- Closes a rounded upper corner of a field robot's shell, between side, end and roof, and carries a stop button.
- Datum: the corner's upright axis, at the height of the plate it stands on. 0° points to the robot's side, 90° to its end.
- Outside: a sheet band with an inner radius of 238 mm, up to 82 mm high, to be fastened to this part.
- Top: the roof sheet's underside, 175 mm up, with a 90 mm corner radius.
- Between them, the neighbouring panels slope at 33°.
- The foot may be screwed from below at 208 mm radius.
- Button: 22 mm thread, 20 mm long, square to the slope, at 38°, 140 mm from the axis and 148 mm up. A 27 mm nut goes on from inside.
- A palm strikes the button with up to 250 N.
- Sun, rain, hose.
- Ten a year.

The slope here is a quarter of a cone. Sheet can be rolled to that, but the curved rim, the button's seat and the screws' grip would have to be formed and welded on by hand, and ten a year don't pay for a mould. So it is printed, in ASA because it stands in the sun for years. The sloping shell needs supports while it prints.

The body is a quarter turn of one section: an upright wall 14 mm thick behind the band, a slope that climbs in 14 steps, and a flat rim under the roof's edge. The thick wall gives tapping screws up to 12 mm of grip, the depth of their pilot holes in it, so the band needs no inserts. Five pilot holes of 2.8 mm face outward. Two more enter the foot from below, at 18° and 72°, in a ring 40 mm wide.

The steps offer no flat seat for the button. A round boss, 40 mm across, is therefore set into the slope, with a 22.3 mm hole through a panel 9 mm thick. A 36 mm recess behind it leaves room for the nut. The panel spreads the blow into the slope around it.

The part in CadQuery (millimetres):

```python
"""Corner facet left."""

from math import atan2, cos, degrees, radians, sin
import cadquery as cq

PILOT = 2.8
SKIN = 2
CORNER_Y = 555
CORNER_R = 240
ROOF_Z = 1115
EAVE_Z = 1020
BROW_Z = 935
ROOF_R = 92
SLOPE = degrees(atan2(ROOF_Z - EAVE_Z, CORNER_R - ROOF_R))
EAVE_SCREW_Z = 1011
EAVE_ANGLES = (14, 45, 76)
BROW_SCREW_Z = 944
BROW_ANGLES = (26, 58)
TERRACES, CORNER_WALL, CORNER_FOOT_R, CORNER_SCREWS, BUTTON_ANGLE, BUTTON_S, BUTTON_PANEL = 14, 14, 208, (18, 72), 38, 56, 9
SILL_T = 3
PANEL_HOLE = 22.3


def on(point, normal, along):
    """A place at the point, with z along the normal and x along the other direction."""
    return cq.Location(cq.Plane(origin=point, xDir=along, normal=normal))


def turn(angle):
    """A turn about the corner's axis."""
    return cq.Location((0, 0, 0), (0, 0, 1), angle)


def through(place, d, length=200):
    return cq.Workplane(obj=cq.Workplane("XY").circle(d / 2).extrude(length / 2, both=True).val().moved(place))


def blind(place, d, depth):
    return cq.Workplane(obj=cq.Workplane("XY").circle(d / 2).extrude(-depth).val().moved(place))


FACET = on((0, CORNER_Y + ROOF_R, ROOF_Z), (0, sin(radians(SLOPE)), cos(radians(SLOPE))), (1, 0, 0))  # on the end facet's face, y down its slope


def button_seat(angle):
    """On a corner facet's boss, about the corner's centre at the height of the brow plate's top."""
    return turn(angle - 90) * cq.Location((0, -CORNER_Y, -BROW_Z - SILL_T)) * FACET * cq.Location((0, BUTTON_S, 1))


def corner_screws(right):
    """The upper band's screws round a corner, on its outer face."""
    rows = [(a, EAVE_SCREW_Z) for a in EAVE_ANGLES] + [(90 - a if right else a, BROW_SCREW_Z) for a in BROW_ANGLES]
    return [turn(a) * on((CORNER_R, 0, z), (1, 0, 0), (0, 1, 0)) for a, z in rows]


button_angle = BUTTON_ANGLE

foot, r = BROW_Z + SILL_T, CORNER_R - SKIN
low, high = EAVE_Z - foot, ROOF_Z - SKIN - foot
tread, rise = (r - ROOF_R) / TERRACES, (high - low) / TERRACES
terraces = [(r - tread * (k + 0.5), low + rise * m) for k in range(TERRACES) for m in (k, k + 1)]
section = [(CORNER_FOOT_R - 10, 0), (r, 0), (r, low), *terraces, (ROOF_R - 16, high), (ROOF_R - 16, high - 4), (ROOF_R - 6, high - 7), (r - CORNER_WALL, low - 1), (r - CORNER_WALL, 16), (CORNER_FOOT_R - 10, 16)]
seat = button_seat(button_angle)

corner = (
    cq.Workplane("XZ")
    .polyline(section)
    .close()
    .revolve(90, (0, 0, 0), (0, 1, 0))
    .union(blind(seat, 40, BUTTON_PANEL))
    .cut(blind(seat * cq.Location((0, 0, 10)), 40, 10))
    .cut(blind(seat * cq.Location((0, 0, -BUTTON_PANEL)), 36, 10))
    .cut(through(seat, PANEL_HOLE, 40))
)
foot_screws = [(CORNER_FOOT_R * cos(radians(a)), CORNER_FOOT_R * sin(radians(a))) for a in CORNER_SCREWS]
corner = corner.cut(cq.Workplane("XY").pushPoints(foot_screws).circle(PILOT / 2).extrude(13))
for place in corner_screws(button_angle > 45):
    corner = corner.cut(blind(cq.Location((0, 0, -foot)) * place, PILOT, 14))

result = corner
```
